In a robot's wrist, two parallel shafts pass from an oil-filled gear room into a dry belt case. One block carries both and closes the opening.

Datum: the milled face of the wrist casting, on the belt side.
- Opening: oblong, 80 mm wide, 168 mm long, 42 mm deep, round-ended, with a 1.5 mm chamfer round its mouth.
- Six M6 threads, 12 mm deep: at ±54 mm along and ±50 mm across, and at ±58 mm across the middle.
- Shafts: 20 mm, 88 mm apart, each in two ball bearings 20 × 42 × 12. Lip seals 20 × 35 × 7 suit them.
- Pulleys 80 mm across start 12 mm above the face on one shaft and 38 mm on the other; bevel gears start 43 mm below it.
- Peak torque 50 and 25 N m, up to 3,000 rpm. The gears act at about 30 mm radius.

No oil may reach the belts. Shafts, gears and bearings are assembled on the bench. 1,500 a year.

Both shafts sit in one block, so their 88 mm spacing is cut in one piece and does not hang on two fitted parts. An oblong spigot, 79.84 mm wide and 41 mm deep, fills the opening. A flange 140 by 178 mm and 10 mm thick rests on the face, under the pulleys, and takes six M6 screws.

Each shaft has a 42 mm bearing seat in either end of the block, 39 mm apart between middles, which is as far as the gears and the lower pulley allow. The 35 mm bore between them leaves shoulders for the outer rings and holds the lip seal. The spigot has a 4 mm wide groove for a 3 mm O-ring, so oil is stopped round the block as well as along the shafts. A square edge on the 35 mm bore, where the lip seal is pressed in from the gear side, can shave the seal's outside and let oil past. So both bores open with a lead-in 1 mm long, at 20° to the axis. It widens the mouth to 35.7 mm, which leaves the outer ring a shoulder 3.1 mm wide.

6061-T6 mills fast and grows with heat about as a cast aluminium wrist does. The block is milled from solid in two settings: spigot, groove, inner seats and lead-ins, then outer seats and screw holes. It stays bare.

The part in FreeCAD (millimetres):

```python
"""Bearing block."""

import math

import FreeCAD as App
import Part
from FreeCAD import Vector

CLEARANCE = {3: 3.4, 4: 4.5, 5: 5.5, 6: 6.6, 8: 9, 10: 11, 12: 13.5, 16: 17.5, 20: 22, 24: 26}
PILOT_PLAY = -0.16
SMALL_RING_FIT = -0.01
GLAND_DEPTH = 2.3
GLAND_WIDTH = 4


def grid(xs, ys):
    return [(x, y) for x in xs for y in ys]


def slot(d, length, z):
    r, x = d / 2, length / 2
    return Part.Face(Part.Wire([
        Part.LineSegment(Vector(-x, -r, z), Vector(x, -r, z)).toShape(),
        Part.Arc(Vector(x, -r, z), Vector(x + r, 0, z), Vector(x, r, z)).toShape(),
        Part.LineSegment(Vector(x, r, z), Vector(-x, r, z)).toShape(),
        Part.Arc(Vector(-x, r, z), Vector(-x - r, 0, z), Vector(-x, -r, z)).toShape(),
    ]))


def boss(z, d, height, length):
    """An oblong boss that stands on the level z."""
    return slot(d, length, z).extrude(Vector(0, 0, height))


def bores(points, d, bottom, top):
    return [Part.makeCylinder(d / 2, top - bottom, Vector(x, y, bottom)) for x, y in points]


A5_APEX = -280
A6_APEX = -192
BLOCK_D, BLOCK_STEP, BLOCK_SCREWS = 80, A6_APEX - A5_APEX, grid((-54, 54), (-50, 50)) + grid([0], (-58, 58))
BLOCK_FLANGE, BLOCK_DEPTH, BLOCK_WIDTH, BLOCK_LENGTH = 10, 41, 140, 38
BLOCK_SHAFTS = [(-BLOCK_STEP / 2, 0), (BLOCK_STEP / 2, 0)]
BLOCK_GLAND, BLOCK_GLAND_Z = BLOCK_D - 2 * GLAND_DEPTH, -12  # its O-ring keeps the gear room's oil off the belts
BLOCK_OUTER = (bores(BLOCK_SHAFTS, 42 + SMALL_RING_FIT, BLOCK_FLANGE - 12, BLOCK_FLANGE + 1)
               + bores(BLOCK_SCREWS, CLEARANCE[6], -1, BLOCK_FLANGE + 1))
BLOCK_INNER = (bores(BLOCK_SHAFTS, 42 + SMALL_RING_FIT, -BLOCK_DEPTH - 1, 12 - BLOCK_DEPTH)
               + bores(BLOCK_SHAFTS, 35, -30, -1))
BORE_LEAD_IN, BORE_LEAD_ANGLE = 1, 20  # length, and degrees to the axis, where each lip seal is pressed in

piece = boss(0, BLOCK_WIDTH, BLOCK_FLANGE, BLOCK_LENGTH)
piece = piece.fuse(boss(-BLOCK_DEPTH, BLOCK_D + PILOT_PLAY, BLOCK_DEPTH, BLOCK_STEP))
groove = BLOCK_GLAND_Z - GLAND_WIDTH / 2
piece = piece.cut(boss(groove, BLOCK_D, GLAND_WIDTH, BLOCK_STEP).cut(boss(groove, BLOCK_GLAND, GLAND_WIDTH, BLOCK_STEP)))
for tool in BLOCK_OUTER + BLOCK_INNER:
    piece = piece.cut(tool)
slope = math.tan(math.radians(BORE_LEAD_ANGLE))
for x, y in BLOCK_SHAFTS:  # the cone runs 0.5 past both ends of the lead-in
    piece = piece.cut(Part.makeCone(35 / 2 + (BORE_LEAD_IN + 0.5) * slope, 35 / 2 - 0.5 * slope, BORE_LEAD_IN + 1,
                                    Vector(x, y, 12 - BLOCK_DEPTH - 0.5)))

result = piece.removeSplitter()
Part.show(result)
```
